A small crane on a robot's deck lifts the lid off a pot. You're designing the fixed base that its spindle turns in. Zero is the deck's top, on the spindle's axis; the deck is 5 mm aluminium.

The two bearings are sealed on both sides, 42 outside and 12 wide, at 28 to 40 and 92 to 104. A shaft seal, 42 outside, fills 105 to 112. The turning part above begins at 113. Below the lower bearing turns a 32 mm nut, from 22 to 28, and motor screw heads lie on the deck out to 15.8 mm from the axis. On the axis the deck has a 19.2 mm opening, in which the motor's output end lies 3 mm below the deck's top. At deck level a foot of the pot comes within 45 mm of the axis, and a cable gland within 44.3 mm.

If the lid jams, the crane pulls 170 N at 220 mm reach. It stands in the rain. 30 a year.

The jammed lid gives 170 × 0.22 = 37 Nm. The bearings stand 64 mm apart, so each takes about 580 N, which a stout tube carries easily.

I turn it in one piece from 6061-T6: 60 mm outside, with a 9 mm wall round the bearings. Each seat is 41.98 mm, a press fit, bored from its own end to a shoulder where the bore narrows to 38. The upper bore takes the seal as well. The lower one stays open to the deck and so clears the nut and the screw heads.

The foot is a flange 80 mm across and 6 mm thick, which passes the pot's foot by almost 5 mm and the cable gland by just over 4. Four M4 screws on a 70 mm circle hold it. The crane turns, so at worst a single screw faces the pull and takes about 37 / 0.07 = 530 N. A 3 mm drain through the flange lets out water that gets past the seal and both bearings, but only once it stands 1 mm deep on the deck. By then it has filled the motor's opening, so that drain alone would leave the motor's output end in water. A second 3 mm drain, through the tube's wall at 41 mm, therefore lets the water out on top of the lower bearing. Its lower edge lies 0.5 mm below the bearing's top, beside the rounded corner of the outer ring; at 42.5 mm, clear of the shoulder, it would leave water 1 mm deep on the bearing. I drill it before I bore the seat, so that no burr is left there. What seeps past the lower bearing can still reach the motor, and so can rain that splashes in through the flange's drain or stands over 1 mm deep on the deck outside it.

CAD program (CadQuery, mm):

```python
"""Davit pedestal. x points at the pot, 35 degrees clockwise from straight ahead, seen from above; screws and drains are set square to the robot."""

import cadquery as cq

clear = {3: 3.4, 4: 4.5, 5: 5.5, 6: 6.6}
press_fit = 0.02
b6004_outside, b6004_width = 42, 12
seat_6004 = b6004_outside - press_fit
davit_turn = -35
davit_flange, davit_circle, davit_foot, davit_d, davit_top = 80, 70, 6, 60, 112
davit_bore, davit_chamfer = 38, 0.5
davit_bearings, drain_d, drain_z = (28, 92), 3, (2.5, 41)  # a lip seal lies over the upper bearing; foot and tube are drained, the tube on top of the lower bearing
lower_seat_end = davit_bearings[0] + b6004_width

half_section = [
    (seat_6004 / 2, 0),
    (davit_flange / 2, 0),
    (davit_flange / 2, davit_foot),
    (davit_d / 2, davit_foot),
    (davit_d / 2, davit_top),
    (seat_6004 / 2, davit_top),
    (seat_6004 / 2, davit_bearings[1]),
    (davit_bore / 2, davit_bearings[1]),
    (davit_bore / 2, lower_seat_end),
    (seat_6004 / 2, lower_seat_end),
]

# the turned piece, with its outer corners broken
pedestal = (
    cq.Workplane("XZ")
    .polyline(half_section)
    .close()
    .revolve(360, (0, 0, 0), (0, 1, 0))
    .edges("%CIRCLE")
    .filter(
        lambda e: round(e.Center().z, 3) in (0, davit_top)
        or round(e.radius(), 3) in (davit_flange / 2, davit_bore / 2)
    )
    .chamfer(davit_chamfer)
)

screws = (
    cq.Workplane("XY")
    .polarArray(davit_circle / 2, 45 - davit_turn, 360, 4)
    .circle(clear[4] / 2)
    .extrude(davit_foot)
)
drains = (
    cq.Workplane("YZ")
    .pushPoints([(0, z) for z in drain_z])
    .circle(drain_d / 2)
    .extrude(davit_flange)
    .rotate((0, 0, 0), (0, 0, 1), -davit_turn)
)

result = pedestal.cut(screws).cut(drains)
```
